A gear turns a toy arm's column, and its teeth push the driving rack sideways, away from the gear. Two guides, 7 mm apart along the rack, must back it up and keep it level while it slides 48 mm, though its nose is out of the front guide for the last 3.4 mm at one end; measured from the swivel axis and the floor's top, the rack's back is at y -38 and the rack fills heights 19 to 21.5, while the deck's underside is at 26. Floor and deck, both 2.5 mm thick, have slots for 10 x 2.5 tabs centred at y -40 and lying across the rack, a cover stands at y -48, and a plate moving with the rack passes at y -31.2, with the silicone rings on its tabs, just above the rack, at y -32.85. The ram pushes with 15 N through teeth of 20 degrees pressure angle; 60,000 a year.

The teeth push the rack back with 15 N x tan 20° = 5.5 N. That is light enough for the cut edge of a board to serve as the slideway, so each guide is a laser-cut plate of 2.5 mm MDF standing across the rack.

A notch, open toward the gear, takes the rack's back edge. It is 3 mm high at its bottom and widens by 0.2 mm above and below for each millimetre toward the gear, to 4.9 mm at its mouth. It leaves 0.25 mm behind the rack, and 0.25 mm above and below its back edge once the teeth have pressed it home. The rack therefore cannot climb or drop, and the rack backs away from the gear by no more than that play. Behind the notch 8.25 mm of board remains.

For the last 3.4 mm at one end of the slide only the rear guide holds the rack's nose; the rack's tail, 79 mm behind, runs between a rail and the deck with the same 0.25 mm of play. On its way back the nose must find the front notch, 4.5 mm beyond the rear guide. With the rack tilted it can stand 0.25 + 4.5 x 0.5 / 79 = 0.28 mm off, so it could catch on a notch 3 mm high throughout, which has only 0.25 mm to spare above and below. That is why the notch widens. The nose's back corner is cut off by 1 mm, so its front edge enters at least 1 mm from the notch's bottom, where 0.25 + 1 x 0.2 = 0.45 mm is to spare. The cut corner then slides along the notch's slopes and brings the rack to its height. The rack must keep that corner. The laser cuts the slopes at no extra cost, while a bevel on the rack's nose would have to be sanded by hand.

The plate is 13 mm wide, from y -46.5 to -33.5, so it clears the cover by 1.5 mm, the moving plate by 2.3 and that plate's rings by 0.65. Its body fills the 26 mm between floor and deck. A 10 mm tab at each end passes through and is locked by a silicone ring, so the guide also ties the two plates together beside the mesh.

The part in build123d (millimetres):

```python
"""Rack guide. The sketch's x is the brief's y; its y is the height above the table, where the floor's top is at 13.5."""

from build123d import *

T = 2.5  # fibreboard, bought with its face printed
PLAY = 0.25  # between plates that move past each other
TAB = 10
TAB_R = 1
CORD = 1.6  # silicone lock ring
NECK = 0.5  # notch in each edge of a tab, for its ring
HEAD = 3.5  # a ringed tab beyond the plate that it locks
SHIM = 0.5
FLOOR_Z, DECK_Z = 11, 39.5
FLOOR_TOP, DECK_TOP = FLOOR_Z + T, DECK_Z + T
RACK_BACK = -38
GUIDE_Y = -40
GUIDE_W = 13
FLARE = 0.2  # the notch widens this much above and below for each mm toward the gear, to lead the rack's nose in
JOURNAL_H = T + 2 * SHIM + PLAY  # the deck and its two thrust washers run free on it
TURNTABLE_Z = DECK_TOP + SHIM
JOURNAL_Z = TURNTABLE_Z - JOURNAL_H
RETAINER_Z = JOURNAL_Z - T
GEAR_Z = (RETAINER_Z - T, RETAINER_Z - 2 * T)
RACK_Z = GEAR_Z[0] - T / 2  # the gear is two boards thick, and the rack meets both alike


def outline(*points, radius=0, mode=Mode.ADD):
    """A closed outline in the sketch, with its corners rounded."""
    face = Face(Wire.make_polygon(points))
    face = face.fillet_2d(radius, face.vertices()) if radius else face
    add(face if face.normal_at().Z > 0 else -face, mode=mode)


def tabs(points, turn, high, width=TAB, ring=False):
    """Tabs that stand out toward "turn"; with ring, a neck and a head follow the plate that they pass."""
    length = high + (HEAD if ring else 0)
    with Locations(*(Pos(*p) * Rot(0, 0, turn) for p in points)):
        with Locations((length / 2 - TAB_R, 0)):
            RectangleRounded(length + 2 * TAB_R, width, TAB_R if length > T else TAB_R / 2)
        if ring:
            with Locations(*((high + CORD / 2, s * (width / 2 - NECK + CORD / 2)) for s in (-1, 1))):
                Circle(CORD / 2, mode=Mode.SUBTRACT)


def upright(left, right):
    """The outline of a plate between floor and deck."""
    outline((left, FLOOR_TOP), (right, FLOOR_TOP), (right, DECK_Z), (left, DECK_Z))


with BuildPart() as part:
    with BuildSketch():
        upright(GUIDE_Y - GUIDE_W / 2, GUIDE_Y + GUIDE_W / 2)
        tabs([(GUIDE_Y, DECK_Z)], 90, T, ring=True)
        tabs([(GUIDE_Y, FLOOR_TOP)], -90, T, ring=True)
        with Locations((RACK_BACK - PLAY, RACK_Z + T / 2)):  # the rack's back runs in this notch
            half = T / 2 + PLAY
            wide = half + FLARE * GUIDE_W  # beyond the plate's edge
            outline((0, -half), (GUIDE_W, -wide), (GUIDE_W, wide), (0, half), mode=Mode.SUBTRACT)
    extrude(amount=T)

result = part.part
```
